Between a wheel bearing and a chain sprocket on a robot's drive axle, a ring must hold an 11 mm gap. The axle is 20 mm in diameter. On one side the ring bears on the inner race of a sealed 6204 bearing, whose shoulder is 28.6 mm across; on the other it meets a sprocket hub of 48 mm. It turns inside a 41 mm hole in a fixed plate. An M8 screw at the axle's end clamps the whole stack with up to 17 kN. 800 a year.

The ring only carries compression, but it must press on the bearing's inner race and nowhere else. I make it 27 mm outside, inside the 28.6 mm shoulder, so it cannot touch the seal; it also clears the fixed plate by 7 mm all round. The bore is 20.2 mm, which slides over the axle without locating on it.

A 0.4 mm chamfer on each outer rim leaves end faces of 26.2 mm over 20.2 mm, or 219 mm². The bearing's race is rounded by about 1 mm at its bore, so it meets the ring only from 22 mm outward, on 159 mm². The full 17 kN then gives 107 MPa there, well within C45. It is turned from tube, parted off and faced to 11 mm; the faces matter most, because a skewed ring would tilt the sprocket.

CAD program (build123d, mm):

```python
"""Axle spacer."""

from build123d import *

AXLE_D = 20
BLOCK_X = 104
HUB_FROM = 143
WHEEL_SPROCKET_L = 28
AXLE_SPACER = (AXLE_D + 0.2, 27, HUB_FROM - WHEEL_SPROCKET_L - BLOCK_X)
LOW = (Align.CENTER, Align.CENTER, Align.MIN)


def rims(part, radius, *heights):
    """The round edges of that radius at those heights."""
    return [e for e in part.edges().filter_by(GeomType.CIRCLE) if abs(e.radius - radius) < 1e-3 and any(abs(e.arc_center.Z - z) < 1e-3 for z in heights)]


def spacer(bore, outside, length):
    with BuildPart() as ring:
        Cylinder(outside / 2, length, align=LOW)
        Hole(bore / 2)
        chamfer(rims(ring, outside / 2, 0, length), 0.4)
    return ring.part


result = spacer(*AXLE_SPACER)
```
